A conveyor belt, 153 mm wide, is driven by a roller with a chain running round its middle. The roller is therefore split, and we need one design for both halves: 6,000 a year.

Measure along the shaft from the conveyor's middle. The chain and its sprocket need everything up to 11 mm. The shaft is 12.01 mm, with a flat from 38 to 52 mm, 4.97 mm off its axis. At 71 mm begins a fixed bearing seat, 48.6 mm across its ears, in front of a side wall at 83 mm. A 1 mm shim, 18 mm across, goes between the half and the bearing's inner ring.

The belt's underside runs 27 mm from the axis. Its edge lies at 76.5 mm, over the fixed seat, and mustn't rub on it. The belt should centre itself. Each half passes on about 0.3 N m.

The belt's edge lies over a part that stands still, so the half has to reach across it. I give it a thin skirt at the outer end, bored to 50.4 mm, which turns 0.9 mm clear of the seat's ears and carries the belt out to 81 mm.

The rest is a 54 mm body from 11 to 70 mm, where the shim sits. I turn it from 6061-T6 bar, which keeps it to about 0.35 kg; steel would weigh nearly three times as much.

To centre the belt, the face is cylindrical up to 40 mm from the middle and then falls by 0.3 mm in radius toward the end. Both halves together make a crown with a broad land.

The 12.03 mm bore slides over the shaft. One M6 set screw at 45 mm, in the middle of the flat, drives the half and fixes its place.

CAD program (build123d, mm):

```python
"""Roller half."""

import math
from build123d import *

W_6201 = 10
SLIP_BORE = 12.03
LEAD_IN = 0.5
M6 = 6
SHEET = 2
TABLE_W = 170
TABLE_IN = TABLE_W / 2 - SHEET
HEAD_D, ROLLER_CROWN, ROLLER_LAND = 54, 0.3, 80  # the whole roller falls away on each side of a middle land, to centre the belt
ROLLER_GAP = 11
ROLLER_END = TABLE_IN - 2
ROLLER_SKIRT = 50.4
ROLLER_SCREW = 45
WALL_BEARING = 2
SHIM_T = 1
ROLLER_SEAT_T = WALL_BEARING + W_6201
ROLLER_FLOOR = TABLE_IN - ROLLER_SEAT_T - SHIM_T
SIDE = Plane.YZ
CUT = Mode.SUBTRACT


def outline(points, plane=Plane.XY):
    """A closed sketch through corners (x, y) or (x, y, radius)."""
    corners = []
    for before, here, after in zip(points[-1:] + points[:-1], points, points[1:] + points[:1]):
        p, r = Vector(*here[:2]), here[2] if len(here) > 2 else 0
        u, v = (Vector(*before[:2]) - p).normalized(), (Vector(*after[:2]) - p).normalized()
        half = math.radians(u.get_angle(v)) / 2
        corners.append([p + u * r / math.tan(half), p + (u + v).normalized() * (r / math.sin(half) - r), p + v * r / math.tan(half)] if r else [p])
    area = sum(a[0] * b[1] - a[1] * b[0] for a, b in zip(points, points[1:] + points[:1]))
    corners = corners if area > 0 else [c[::-1] for c in corners[::-1]]
    with BuildSketch(plane) as sketch:
        with BuildLine():
            for corner, following in zip(corners, corners[1:] + corners[:1]):
                if len(corner) == 3:
                    ThreePointArc(*corner)
                if (corner[-1] - following[0]).length > 1e-6:
                    Line(corner[-1], following[0])
        make_face()
    return sketch.sketch


def turned(profile, mode=Mode.ADD, plane=Plane.XY):
    """Revolves corners (diameter, z) or (diameter, z, radius) about the plane's z."""
    section = outline([(d / 2, *rest) for d, *rest in profile], Plane(plane.origin, plane.x_dir, -plane.y_dir))
    revolve(section, Axis(plane.origin, plane.z_dir), mode=mode)


def bosses(places, d, start, end, plane=Plane.XY, mode=Mode.ADD):
    with Locations(*[plane.location * Pos(a, b, (start + end) / 2) for a, b in places]):
        Cylinder(d / 2, abs(end - start), mode=mode)


def holes(places, d, start, end, plane=Plane.XY):
    bosses(places, d, start, end, plane, CUT)


def bore(d, start, end):
    holes([(0, 0)], d, start, end)


def crowned(d, end):
    """The corners of a roller's face, from its land out to one end."""
    side, way = d - 2 * ROLLER_CROWN, math.copysign(1, end)
    return [(d, way * ROLLER_LAND / 2), (side, end - way * LEAD_IN), (side - 2 * LEAD_IN, end), (0, end)]


with BuildPart() as part:
    turned([(0, ROLLER_GAP), (HEAD_D - 2 * LEAD_IN, ROLLER_GAP), (HEAD_D, ROLLER_GAP + LEAD_IN), *crowned(HEAD_D, ROLLER_END)])
    bore(ROLLER_SKIRT, ROLLER_FLOOR, ROLLER_END)
    bore(SLIP_BORE, ROLLER_GAP, ROLLER_FLOOR)
    holes([(0, ROLLER_SCREW)], M6, 0, HEAD_D, SIDE)

result = part.part
```
